- Post on which a robot's plastic bumper slides 8 mm back and forth.
- It stands on a 6.35 mm steel floor plate and is held by a countersunk M4 × 12 screw from below.
- The bumper's floor is 3 mm thick. Its underside runs 21.15 mm above the plate.
- The floor has slots 16 mm long: 7.6 mm wide at two posts, 11 mm at the other two. What passes through them must be 7 mm in diameter.
- A 16 × 1.2 mm washer and an M4 × 8 screw on top keep the bumper from lifting.
- The bumper must slide freely with the top screw tight.
- Loads: the bumper's weight, a foot resting on it, and two light springs, some 12 N together, which hold the bumper forward with the rear ends of its slots against the posts. Blows from the front are taken elsewhere, 1 mm before the slots end.
- Four a robot, 8,000 a year.

The post does three jobs, carrying the bumper at the right height, guiding it sideways and stopping it at the front of its travel, so it has a thick body and a thin neck. It is turned from 12 mm aluminium 6061 bar, which needs no turning on the body's diameter.

The body is 21.15 mm long and its shoulder carries the bumper. At 12 mm it reaches 2.2 mm past each side of the narrow slots, and 0.5 mm past the wide ones when centred.

The neck is 7 mm in diameter and 3.3 mm high. The bumper's floor is 3 mm, so the washer clamps on the neck and leaves 0.3 mm for sliding, however tight the screw is.

One M4 thread runs right through and takes both screws. They enter 5.6 and 6.8 mm, far from meeting in a 24.4 mm post. One tapping does both ends.

CAD program (CadQuery, mm):

```python
"""Bumper guide."""

import cadquery as cq

PLATE = 6.35
BUMPER_FLANGE_T = 3
GUIDE_D = 12
GUIDE_NECK = 7
GUIDE_Z = 63.5
FLOOR_Z = 36
BED = FLOOR_Z + PLATE

GUIDE_L = GUIDE_Z - BED
GUIDE_TOP = GUIDE_L + BUMPER_FLANGE_T + 0.3


def make_bumper_guide():
    return (
        cq.Workplane("XY")
        .circle(GUIDE_D / 2)
        .extrude(GUIDE_L)
        .faces(">Z")
        .workplane()
        .circle(GUIDE_NECK / 2)
        .extrude(GUIDE_TOP - GUIDE_L)
        .faces(">Z")
        .edges()
        .chamfer(0.3)
        .faces(">Z")
        .workplane()
        .hole(4)  # M4, right through
    )


result = make_bumper_guide()
```
